The master rail of a laser cutter's gantry needs a straight, hard-mounted seat along the table's right side beam. Datum: x from the rail's axis, outward positive; y from the table's front; z from the beam's top, which is flat from x -86 to 66 and 4,688 mm long. The seat carries a size 30 rail from y 611 to 4,329, with M8 screws every 160 mm, and a 24 mm rack from y 991 to 4,270 whose back is at x -48, with M6 screws at x -58 every 250 mm from y 1,131 to 4,131. End stops stand at y 499 and 4,406 on M10 screws at x -23 and 17. Three 18 mm wide switches sit at x 41, y 706, 840 and 4,234 on M3 screws. Bellows end plates take M5 screws at x -55 and 5, y 48 and 4,652. Two deck sheets, 2 mm thick, are screwed onto the beam's top later; they reach out to x -71, from y 10 to 424 and from 3,686 to 4,690. The rack pushes with 3.6 kN at peak, and a crash puts 5.3 kN on a stop on average. 120 a year.

A hollow beam's own wall is neither flat enough nor thick enough for these threads, so a solid bar goes on top. I take S235 flat, 120 x 30 mm, sawn to 4,660 mm and welded on. It spans x -70 to 50, which leaves 16 mm of flat on either side for the weld, except beside the decks: there the inner edge has only 1 mm free, and a fillet would keep the sheets from lying down. So the bar's lower inner edge has a 6 x 6 mm bevel from y 20 to 430 and from 3,680 to 4,680, cut before welding, and the weld in it is ground flush with the bar's side.

After welding and stress relief, 0.5 mm is ground off the top, so the finished height is 29.5 mm. The upper 12 mm of the outer edge is ground too; the rail is clocked parallel to that edge. Holes are drilled after this, so welding can't shift them.

The deepest, for the M10 stop screws, go down 21 mm including the core hole. All stay blind, and oil and dust can't get into the beam through them.

CAD program (FreeCAD, mm):

```python
"""Right gantry seat. Here x runs from the table's middle and z from the floor; the brief's datum lies at x 1040, z 610."""

import math
import FreeCAD as App
import Part
from FreeCAD import Vector

TABLE_L = 4700
SKIN, GROUND = 2, 0.5  # sheet, and what is ground off a seat
BED_TOP = 610
GUIDES = {  # size: rail width and height, block width, length and height, its screws across and along, their size, counterbore depth
    30: (28, 26, 60, 98, 45, 40, 40, 8, 12),
}
RAIL_PITCH = {30: 160}  # the long rails have every second hole of the catalogue
RACK_MODULE = 2
RACK_SCREW_PITCH = 250
PINION_TEETH = 30
PINION_R, RACK_PITCH = RACK_MODULE * PINION_TEETH / 2, math.pi * RACK_MODULE
Y_OVERRUN = (60, 60)
SWITCH_INSET, BUFFER_L, SQUEEZE = 5, 40, 30
STOP_H = 40
PAD_PLATE_T = 6
Y_STOP_X = 1037
GANTRY_Y, GANTRY_RANGE, TUBE_STATION = 1340, (-690, 2360), -600
Y_SEAT_X, Y_SEAT_Z, Y_RAIL_X, Y_PINION, Y_BLOCKS = (970, 1090), BED_TOP + 30 - GROUND, 1040, (940, 455), (100, 490)
FOOT_Y = (-20, 575)
Y_BELLOWS_X = 1015
Y_BELLOWS_END = 60
METRIC = {3: 0.5, 5: 0.8, 6: 1, 8: 1.25, 10: 1.5}  # pitch


def both(half):
    return -half, half


def row(length, pitch, margin=20):
    count = int((length - 2 * margin) // pitch)
    return [pitch * (k - count / 2) for k in range(count + 1)]


def tap(d, length, grip, places):
    """Tapped blind from the top of the seat, with the core hole running on."""
    pitch = METRIC[d]
    depth = length + math.ceil(1.5 * pitch) - grip
    core_d, core_l = round(d - pitch + 0.01, 1), math.ceil(2 * pitch)
    drill = Part.makeCylinder(d / 2, depth, Vector(0, 0, -depth))
    drill = drill.fuse(Part.makeCylinder(core_d / 2, core_l, Vector(0, 0, -depth - core_l)))
    return [drill.translated(Vector(x, y, Y_SEAT_Z)) for x, y in places]


def rail_span(size, blocks, travel):
    return blocks[0] + travel[0] - GUIDES[size][3] / 2, blocks[1] + travel[1] + GUIDES[size][3] / 2


def with_overrun(span, overrun):
    """Middle and length of what still carries with both buffers squeezed."""
    start, end = span[0] - overrun[0] - SQUEEZE, span[1] + overrun[1] + SQUEEZE
    return (start + end) / 2, end - start


def rack_teeth(travel, overrun):
    """Half their number."""
    return math.ceil((with_overrun(travel, overrun)[1] + 40) / 2 / RACK_PITCH)


Y_SPAN = rail_span(30, Y_BLOCKS, GANTRY_RANGE)
Y_RAIL_MID, Y_RAIL_L = with_overrun(Y_SPAN, Y_OVERRUN)
Y_TEETH = rack_teeth(GANTRY_RANGE, Y_OVERRUN)
Y_RACK_X = Y_PINION[0] + PINION_R
Y_RACK_MID = GANTRY_Y + Y_PINION[1] + round(with_overrun(GANTRY_RANGE, Y_OVERRUN)[0] / RACK_PITCH) * RACK_PITCH
Y_STOPS = [(GANTRY_Y + face + end + way * (more + BUFFER_L + PAD_PLATE_T), way)
           for face, end, more, way in zip(FOOT_Y, GANTRY_RANGE, Y_OVERRUN, (-1, 1))]
Y_SWITCHES = [GANTRY_Y + y for y in (Y_SPAN[0] + SWITCH_INSET, TUBE_STATION + Y_BLOCKS[0], Y_SPAN[1] - SWITCH_INSET)]

Y_SEAT_Y = (20, TABLE_L - 20)
BEVEL, BEVEL_YS = 6, ((Y_SEAT_Y[0], 430), (3680, Y_SEAT_Y[1]))  # for a flush weld beside the deck sheets


def make_gantry_seat():
    width, length = Y_SEAT_X[1] - Y_SEAT_X[0], Y_SEAT_Y[1] - Y_SEAT_Y[0]
    seat = Part.makeBox(width, length, Y_SEAT_Z - BED_TOP, Vector(Y_SEAT_X[0], Y_SEAT_Y[0], BED_TOP))

    # the edge that the master rail is clocked to
    seat = seat.cut(Part.makeBox(GROUND, length, 12, Vector(Y_SEAT_X[1] - GROUND, Y_SEAT_Y[0], Y_SEAT_Z - 12)))

    for start, end in BEVEL_YS:
        corner = [Vector(Y_SEAT_X[0] + x, start, BED_TOP + z) for x, z in ((0, 0), (0, BEVEL), (BEVEL, 0), (0, 0))]
        seat = seat.cut(Part.Face(Part.makePolygon(corner)).extrude(Vector(0, end - start, 0)))

    height, d, sunk = GUIDES[30][1], *GUIDES[30][7:]
    holes = tap(d, 25, height - sunk, [(Y_RAIL_X, GANTRY_Y + Y_RAIL_MID + y) for y in row(Y_RAIL_L, RAIL_PITCH[30])])
    holes += tap(6, 25, 16, [(Y_RACK_X + 12, Y_RACK_MID + y) for y in row(2 * Y_TEETH * RACK_PITCH, RACK_SCREW_PITCH)])
    holes += tap(10, 55, STOP_H, [(Y_STOP_X + x, y + way * 25) for y, way in Y_STOPS for x in both(20)])
    holes += tap(5, 10, SKIN, [(Y_BELLOWS_X + x, y) for x in both(30) for y in (Y_BELLOWS_END - 12, TABLE_L - Y_BELLOWS_END + 12)])
    holes += tap(3, 25, 18, [(Y_RAIL_X + 41, middle + y) for middle in Y_SWITCHES for y in both(10)])
    return seat.cut(holes)


result = make_gantry_seat()
Part.show(result)
```
